The junction box of a conveyor drive needs a lid that keeps out hose water to IP66 and can be opened for wiring. Taking the drive shaft's axis as datum, the box's joint face is 79 mm wide from 21 to 67 mm on the conduit side, and narrows to 40 mm at 20 mm on the other side. M5 threads, 10 mm deep, lie 32.5 mm either side of the centre line at 60 mm on the conduit side, and 14 mm either side at 12.5 mm on the other. A rubber gasket 3 mm thick lies between and should be squeezed by 0.5 mm. The terminal block inside reaches up to the joint face, so its leads need about 9 mm of height above that face to bend. The box is painted iron and may be knocked in use. Make 600 a year.

A gasket seals only if the lid stays flat between its screws, so the cover is a stiff iron casting with a machined joint face. Sand casting suits the quantity and matches the box in outline and paint.

It is 13 mm high and hollowed 7 mm deep. With the squeezed gasket that gives the leads 9.5 mm above the box's face. The top is 6 mm thick and the rim 5.5 mm at the joint, widened to 10 mm along the conduit side. Sides have 2° of draft.

Solid lugs of 6.5 mm radius surround the four 5.5 mm screw holes, so tightening doesn't bend the top. Counterbores 9 mm wide and 2.5 mm deep leave 10.5 mm under each head. A 20 mm screw then reaches 20 - 10.5 - 2.5 = 7 mm into the box.

The part in CadQuery (millimetres):

```python
"""Box cover."""

import math

import cadquery as cq

M5_CLEAR = 5.5
DRAFT = 2
BOX_W, BOX_TOP, BOX_SHOULDER, BOX_R = 79, 67, 21, 6
BOX_BOTTOM, BOX_NECK = -20, 40
COVER_H = 13
COVER_SINK = (9, 2.5)
WALL = 6
PORT_WALL = 10
LUG_R = 6.5
COVER_SCREWS = [(-32.5, 60), (32.5, 60), (14, -12.5), (-14, -12.5)]


def box_outline():
    side = [(BOX_NECK / 2, BOX_BOTTOM), (BOX_W / 2, BOX_SHOULDER), (BOX_W / 2, BOX_TOP)]
    return (
        cq.Sketch()
        .polygon([*side, *[(-x, y) for x, y in side[::-1]], side[0]])
        .vertices(">Y")
        .fillet(BOX_R)
        .reset()
        .vertices()
        .filter(lambda v: v.Center().y < BOX_SHOULDER + 1)
        .fillet(2 * BOX_R)
        .reset()
    )


def on_lug(vertex):
    p = vertex.Center()
    return any(math.hypot(p.x - x, p.y - y) < LUG_R + 0.01 for x, y in COVER_SCREWS)


def box_opening():
    """The room inside box and cover, between the screw lugs."""
    return (
        box_outline()
        .wires()
        .offset(0.5 - WALL, mode="i")
        .reset()
        .push([(0, BOX_TOP)])
        .rect(BOX_W, 2 * PORT_WALL, mode="s")
        .reset()
        .push(COVER_SCREWS)
        .circle(LUG_R, mode="s")
        .reset()
        .clean()
        .vertices()
        .filter(on_lug)
        .fillet(4)
        .reset()
    )


def cover_body():
    return (
        cq.Workplane("XY")
        .placeSketch(box_outline())
        .extrude(COVER_H, taper=DRAFT)
        .faces(">Z")
        .edges()
        .fillet(2)
    )


def cover_room():
    return (
        cq.Workplane("XY")
        .placeSketch(box_opening())
        .extrude(COVER_H - WALL, taper=DRAFT)
        .faces(">Z")
        .edges()
        .fillet(3)
    )


result = (
    cover_body()
    .cut(cover_room())
    .faces(">Z")
    .workplane(origin=(0, 0, COVER_H))
    .pushPoints(COVER_SCREWS)
    .cboreHole(M5_CLEAR, COVER_SINK[0], COVER_SINK[1])
)
```
